Inside a phone stand, one frame turns in two bearings and carries motor, cell, main board and head. Positions are from the turning axis, front toward -y, heights above the desk. The bearings, 17 mm bore, fill 15.5 to 28; a 0.5 mm shim and a 17 x 1 circlip follow below, and a fixed 12.8 mm post rises inside to 20.5, from the hub's floor at 11.8. The motor stands shaft down, its ears at 37 with 2.6 mm screws at (±15.5, -6), its 9 mm boss on the axis; its can, 24 mm across and centred at y = -6, rises from 37 to 56. The head takes 2 mm screws from below at (±18.7, 1) and (0, 18.7), height 58.6. A 52 x 34 x 6 cell stands behind; the board stands at y = 2.5 on 2 mm screws at x = ±9.7, height 77.5. Two hub screws, 16.6 out at 120 and 300 degrees, are driven from above. The shell's bore is 45.2; the hub reaches 21.2 out up to 19.5, and 20.1 up to 31. The head may be pushed with 20 N at height 177. Yearly need: 100,000.

Everything that turns hangs on this piece, so one ABS moulding replaces a stack of brackets and their errors. A hollow spindle goes down through the bearings, with crush ribs 17.08 mm across because its wall has draft. The push gives 20 N × 151 mm = 3 N m at the upper bearing, about 11 MPa in a tube of 16.9 by 13.4 mm.

The deck is only 2 mm thick. A rim 9 mm deep hangs from its edge, outside the hub, and ribs under the motor tie the spindle to the side posts, so the head's load doesn't bend a flat plate.

A spine, 2.1 mm thick at its foot, rises to 80.5, with the cell taped behind and the board on two bosses in front. The posts are hollow from below, so that short screws reach the head. Two holes in the deck let the driver through to the hub.

Slides form the circlip's groove and the board's bosses. Hollow steps under those bosses let their slides pass over the ribs.

CAD program (CadQuery, mm):

```python
"""Chassis."""

import math
import cadquery as cq

SLOPE = 0.01  # draft of long walls, 1:100
DRAFT = math.degrees(math.atan(SLOPE))
LEAD_IN = 0.3
PILOT, CLEAR, BOSS, HEAD_ROOM = 1.6, 2.3, 4.6, 4.4  # for 2 mm tapping screws
BIG_PILOT, BIG_BOSS = 2.1, 5.4  # for 2.6 mm tapping screws
SKIRT_Z = 58.6
RETAINER_SCREW_R, RETAINER_ANGLES = 16.6, (120, 300)
BEARING_BORE, BEARING_D, BEARING_W, BEARING_Z, BEARING_GRIP = 17, 26, 5, 15.5, 0.08  # two 6803
SPACER_H = 2.5
UPPER_BEARING_Z = BEARING_Z + BEARING_W + SPACER_H
BEARING_TOP = UPPER_BEARING_Z + BEARING_W
RIB_W, RIB_COUNT, SEAT_PLAY = 0.5, 9, 0.04  # each ring is gripped by straight crush ribs on a seat with draft
INNER_LAND_D = 19.6
CLIP_GROOVE_D = 16.2
CLIP_GROOVE_W = 1.1
SHIM_T = 0.5
SPINDLE_Z, SPINDLE_BORE = 12.2, 13.4
MOTOR_Z = 37
CAN_OFFSET = 6
EAR_PITCH = 31
MOTOR_BOSS_D = 9
DECK_Z, DECK_T, DECK_R = 31.2, 2, 22
DECK_RIM_T, DECK_RIM_Z, DECK_RIB_T = 1.5, 22, 1.5  # a deep rim and ribs tie the posts to the spindle
POST_D, POSTS = 6.3, ((18.7, 1), (-18.7, 1), (0, 18.7))  # screw wells up to the head
SPINE_Y, SPINE_T, SPINE_W, SPINE_TOP = 6.15, 2.1, 29, 80.5
LEDGE_T = 1.5
MAIN_Y = 2.5
MAIN_Z = 73
MAIN_HOLES = ((9.7, 4.5), (-9.7, 4.5))
CLIP_TOP = BEARING_Z - SHIM_T
DECK_TOP = DECK_Z + DECK_T
STEP_CORES = [(math.copysign(abs(x) + 0.3, x), SPINE_Y - 1) for x, _ in MAIN_HOLES]
MOTOR_EARS = [(s * EAR_PITCH / 2, -CAN_OFFSET) for s in (1, -1)]


def polar(r, degrees):
    return r * math.cos(math.radians(degrees)), r * math.sin(math.radians(degrees))


RETAINER_SCREWS = [polar(RETAINER_SCREW_R, a) for a in RETAINER_ANGLES]


def turned(points):
    """A ring about the Z axis, from its profile in r and z."""
    return cq.Workplane("XZ").polyline(points).close().revolve(360, (0, 0, 0), (0, 1, 0))


def peg(root, tip, d):
    """A boss or a core pin with draft: d across at its tip, wider at its root."""
    way = cq.Vector(*tip) - cq.Vector(*root)
    return cq.Solid.makeCone(d / 2 + way.Length * SLOPE, d / 2, way.Length, cq.Vector(*root), way)


def pilot_hole(mouth, end, d=PILOT):
    """A cored hole for a tapping screw: d at its mouth, with draft and a lead-in."""
    way = cq.Vector(*end) - cq.Vector(*mouth)
    core = peg(mouth, end, d - 2 * SLOPE * way.Length)
    lead = cq.Solid.makeCone(d / 2 + LEAD_IN, d / 2 - LEAD_IN, 2 * LEAD_IN, cq.Vector(*mouth), way)
    return cq.Workplane(obj=core).union(lead)


def drill(points, top, d):
    """Straight holes from the underside of the deck up."""
    return cq.Workplane("XY", origin=(0, 0, DECK_Z)).pushPoints(points).circle(d / 2).extrude(top - DECK_Z)


def crush_rib(r, back, root, tip):
    """A rib along the pan axis, between radius r and its wall: straight crest, flanks with draft, and a lead-in at the tip."""
    lead, foot = math.copysign(0.8, tip - root), RIB_W / 2 + abs(tip - root) * SLOPE
    flanks = (
        cq.Workplane("YZ")
        .polyline([(-foot, root), (foot, root), (RIB_W / 2, tip), (-RIB_W / 2, tip)])
        .close()
        .extrude(BEARING_D)
    )
    return (
        cq.Workplane("XZ")
        .polyline([(r, root), (r, tip - lead), (back, tip), (back, root)])
        .close()
        .extrude(RIB_W, both=True)
        .intersect(flanks)
    )


def wall(start, end, z, thickness, height):
    """An upright wall with draft between two points, from z up. It is that thick at its foot."""
    start, end = cq.Vector(*start, z), cq.Vector(*end, z)
    foot = cq.Plane(origin=(start + end) * 0.5, xDir=end - start, normal=(0, 0, 1))
    return cq.Workplane(foot).rect((end - start).Length, thickness).extrude(height, taper=DRAFT)


seat, groove_z, bore = BEARING_BORE / 2 - SEAT_PLAY, CLIP_TOP - CLIP_GROOVE_W, SPINDLE_BORE / 2
tip, pilot, collar_top = seat - (BEARING_TOP - CLIP_TOP) * SLOPE, MOTOR_BOSS_D / 2 + 0.1, MOTOR_Z - 0.3

chassis = cq.Workplane(obj=peg((0, 0, DECK_Z), (0, 0, DECK_TOP + 1), 2 * DECK_R))
slant = cq.Plane(origin=(0, 0, DECK_TOP), xDir=(1, 0, 0), normal=(0, -SLOPE, 1))
chassis = chassis.cut(cq.Workplane(slant).rect(3 * DECK_R, 3 * DECK_R).extrude(5))  # draft for the front slides
chassis = chassis.cut(drill([(0, 0)], MOTOR_Z, SPINDLE_BORE + 1))
chassis = chassis.union(turned([
    (DECK_R - DECK_RIM_T, DECK_Z), (DECK_R - DECK_RIM_T + 0.1, DECK_RIM_Z), (DECK_R - 0.1, DECK_RIM_Z), (DECK_R, DECK_Z),
]))
chassis = chassis.union(turned([
    (bore, SPINDLE_Z), (tip - LEAD_IN, SPINDLE_Z), (tip - 0.03, SPINDLE_Z + 0.25), (tip, groove_z), (CLIP_GROOVE_D / 2, groove_z),
    (CLIP_GROOVE_D / 2, CLIP_TOP), (tip, CLIP_TOP), (seat, BEARING_TOP), (INNER_LAND_D / 2, BEARING_TOP),
    (INNER_LAND_D / 2 + 0.1, DECK_Z), (bore + 1.4, DECK_Z), (bore + 1.3, collar_top), (pilot + LEAD_IN, collar_top),
    (pilot, collar_top - LEAD_IN), (pilot, collar_top - 1.4), (bore - 0.4, collar_top - 1.4),
]))
crest = crush_rib((BEARING_BORE + BEARING_GRIP) / 2, seat - 0.3, BEARING_TOP, BEARING_Z)
for i in range(RIB_COUNT):
    chassis = chassis.union(crest.rotate((0, 0, 0), (0, 0, 1), 15 + i * 360 / RIB_COUNT))

spine_y = SPINE_Y + SPINE_T / 2
chassis = chassis.union(
    cq.Workplane("XY", origin=(0, spine_y, DECK_Z)).rect(SPINE_W, SPINE_T).extrude(SPINE_TOP - DECK_Z, taper=DRAFT)
)
chassis = chassis.cut(peg((0, 0, DECK_Z), (0, 0, collar_top - 1.4), SPINDLE_BORE - 0.8))

for x, y in POSTS[:2]:  # webs from the spine to the side posts
    start = (math.copysign(SPINE_W / 2 - 1.2, x), spine_y - 0.2)
    chassis = chassis.union(wall(start, (x, y), DECK_Z, 1.6, SKIRT_Z - 2 - DECK_Z))

rib_h = collar_top - DECK_Z - 0.5
for post, ear in zip(POSTS, MOTOR_EARS):  # ribs under the motor, from the spindle's collar by its bosses to the side posts
    reach = (bore + 0.4) / math.hypot(*ear)
    root = (ear[0] * reach, ear[1] * reach)
    for start, end in ((root, ear), (ear, post)):
        chassis = chassis.union(wall(start, end, DECK_Z + 0.5, DECK_RIB_T + 2 * rib_h * SLOPE, rib_h))

for x, y in POSTS:
    chassis = chassis.union(peg((x, y, DECK_Z), (x, y, SKIRT_Z), POST_D))
    chassis = chassis.cut(peg((x, y, DECK_RIM_Z), (x, y, SKIRT_Z - LEDGE_T), HEAD_ROOM - 0.2))
chassis = chassis.cut(drill(POSTS, SKIRT_Z, CLEAR))

for x, y in MOTOR_EARS:
    chassis = chassis.union(peg((x, y, DECK_Z), (x, y, MOTOR_Z), BIG_BOSS))
    chassis = chassis.cut(pilot_hole((x, y, MOTOR_Z), (x, y, DECK_Z), BIG_PILOT))

step_h = MOTOR_Z - DECK_Z - 0.5
spread = 2 * step_h * SLOPE
for (x, v), core in zip(MAIN_HOLES, STEP_CORES):  # under each boss a hollow step, so that its slide passes over the ribs
    chassis = chassis.union(
        cq.Workplane("XY", origin=(x, (spine_y + MAIN_Y) / 2, DECK_Z + 0.5))
        .rect(BOSS + 0.6 + spread, spine_y - MAIN_Y + spread)
        .extrude(step_h, taper=DRAFT)
    )
    chassis = chassis.cut(peg((*core, DECK_Z), (*core, MOTOR_Z - 1.2), 2.2))
    chassis = chassis.union(peg((x, spine_y, MAIN_Z + v), (x, MAIN_Y, MAIN_Z + v), BOSS))
    chassis = chassis.cut(pilot_hole((x, MAIN_Y, MAIN_Z + v), (x, MAIN_Y + 4.5, MAIN_Z + v)))

chassis = chassis.cut(drill(RETAINER_SCREWS, MOTOR_Z, HEAD_ROOM + 0.4))  # the driver's way to the retainer

result = chassis
```
